- Hard cover for the circuit board of a hand prosthesis, worn on the forearm under a soft skin, in sweat.
- Datum: board centre, x up the arm, z away from the limb, zero on the liner.
- Board 52 x 34 x 1 mm, corners 2 mm, underside at z 1.7; 2.4 mm holes at (-10, 0), (22.5, -13.5) and (22.5, 13.5).
- M2x6 screws come from the limb side through a floor plate and the board, and need threads above it.
- Plugs on the wrist edge: four of 3.2 x 3 mm at y 12.8, 6.4, 0 and -6.4. On the +y edge: two of 4.2 x 3 mm at x -2 and -9.5, and one of 10 x 4.7 mm at x 9, reaching 5.2 mm above the board. The undersides of the 3 mm high plugs lie 0.05 mm below the board's upper face.
- Plugs go in after the board is closed up; sealant then fills round them.
- A buzzer at (12.7, -11.6) must be heard through a 7 mm vent cloth.
- A soft rim 2 mm high, 54.5 x 36.5 mm inside, grips the cover.
- Height at most 12 mm; 100 a year.

A hundred small boxes with seven side windows don't pay for a mould with slides, so the case is sintered PA12.

It is a cap of 55 x 37 x 9.8 mm, open toward the limb, with 1.2 mm walls, which thin to 0.97 mm along the roof's rounded edge, and 0.3 mm of play round the board. Its outside is 0.5 mm larger than the soft rim, which therefore grips it.

Three 6 mm posts hang from the roof to the board's upper face. They hold M2 inserts, so the same three screws clamp floor, board and case, and no screw pierces the cap.

Each window is 1 to 1.4 mm larger than its plug across the width, which leaves a gap for the sealant. Between neighbouring motor plugs 1.8 mm of wall remains. The tallest window ends 0.3 mm under the roof, so the supply plug sets the height. A 3 mm hole over the buzzer lets the sound out, and leaves a 2 mm ring for the vent cloth to stick to.

The six small plugs reach 0.05 mm below the board's upper face, and would foul windows that began level with it. The motor and electrode windows therefore begin 0.3 mm lower, at z 2.4. That gives 0.25 mm under each plug, and keeps 0.4 mm of wall above the soft rim.

CAD program (FreeCAD, mm):

```python
"""Controller case. A hard cap over the board, which is screwed to its posts; the plugs go in through its windows, and sealant fills the gaps"""

import FreeCAD as App
import Part
from FreeCAD import Vector

FINGERS = {  # one motor plug each; only their number counts here
    "little": ((-31.6, 3, 42), 2.5, "short"),
    "ring": ((-10.6, -2, 44), 6, "long"),
    "middle": ((14.3, -3, 44), 7.5, "long"),
    "index": ((35.1, -0.5, 42.5), 9, "medium"),
}
BOARD_L, BOARD_W, BOARD_T, BOARD_R = 52, 34, 1, 2
BOARD_HOLES = [(-10, 0), (22.5, -13.5), (22.5, 13.5)]
POST_D = 6
INSERT_D = 3
MOTOR_SOCKETS, SUPPLY_SOCKET, ELECTRODE_SOCKETS = (12.8, 6.4, 0, -6.4, -12.8), 9, (-2, -9.5)  # along the edge toward the wrist (the fifth is a spare, without a window), and along the +y edge, toward the thumb
WINDOWS = {"motor": (4.6, 3.4), "electrode": (5.6, 3.4), "supply": (11, 5.6)}  # for the plugs: width, and height over the board
WINDOW_DROP = {"motor": 0.3, "electrode": 0.3, "supply": 0}  # how far below the board's upper face they begin: the small plugs reach 0.05 below it
BUZZER_AT = (12.7, -11.6)
SOUND_HOLE_D = 3
CASE_T = 1.2
CASE_PLAY = 0.3
BOARD_Z = 1.7
CASE_H = 9.8
CASE, CASE_R = (BOARD_L + 2 * (CASE_PLAY + CASE_T), BOARD_W + 2 * (CASE_PLAY + CASE_T), CASE_H), BOARD_R + CASE_PLAY + CASE_T


def case_windows(side):
    """(place on the board's edge with Y outward, plug), on the side toward the wrist (-x) or toward the thumb (+y)."""
    top = BOARD_Z + BOARD_T
    if side == "wrist":
        turn = App.Rotation(Vector(0, 0, 1), 90)
        return [(App.Placement(Vector(-BOARD_L / 2, y, top), turn), "motor") for y in MOTOR_SOCKETS[:len(FINGERS)]]
    plugs = [*[(x, "electrode") for x in ELECTRODE_SOCKETS], (SUPPLY_SOCKET, "supply")]
    return [(App.Placement(Vector(x, BOARD_W / 2, top), App.Rotation()), plug) for x, plug in plugs]


def rounded_box(length, width, height, corner):
    """A box on z = 0, centred in x and y, with round upright edges."""
    box = Part.makeBox(length, width, height, Vector(-length / 2, -width / 2, 0))
    return box.makeFillet(corner, [e for e in box.Edges if e.BoundBox.ZLength > height / 2])


def make_case(size, corner):
    case = rounded_box(*size, corner)
    return case.makeFillet(corner / 2, [e for e in case.Edges if e.CenterOfMass.z > size[2] - 0.001])


top = BOARD_Z + BOARD_T
case = make_case(CASE, CASE_R)
case = case.cut(rounded_box(CASE[0] - 2 * CASE_T, CASE[1] - 2 * CASE_T, CASE_H - CASE_T, CASE_R - CASE_T))
posts = [Part.makeCylinder(POST_D / 2, CASE_H - CASE_T - top, Vector(x, y, top)) for x, y in BOARD_HOLES]
case = case.multiFuse(posts).removeSplitter()
for x, y in BOARD_HOLES:
    case = case.cut(Part.makeCylinder(INSERT_D / 2, 4.5, Vector(x, y, top)))
case = case.cut(Part.makeCylinder(SOUND_HOLE_D / 2, CASE_H + 2, Vector(*BUZZER_AT, -1)))
for at, plug in case_windows("wrist") + case_windows("thumb"):
    width, height = WINDOWS[plug]
    drop = WINDOW_DROP[plug]
    window = Part.makeBox(width, 4, height + drop, Vector(-width / 2, -2, -drop))
    case = case.cut(window.transformed(at.toMatrix()))

result = case.removeSplitter()
Part.show(result)
```
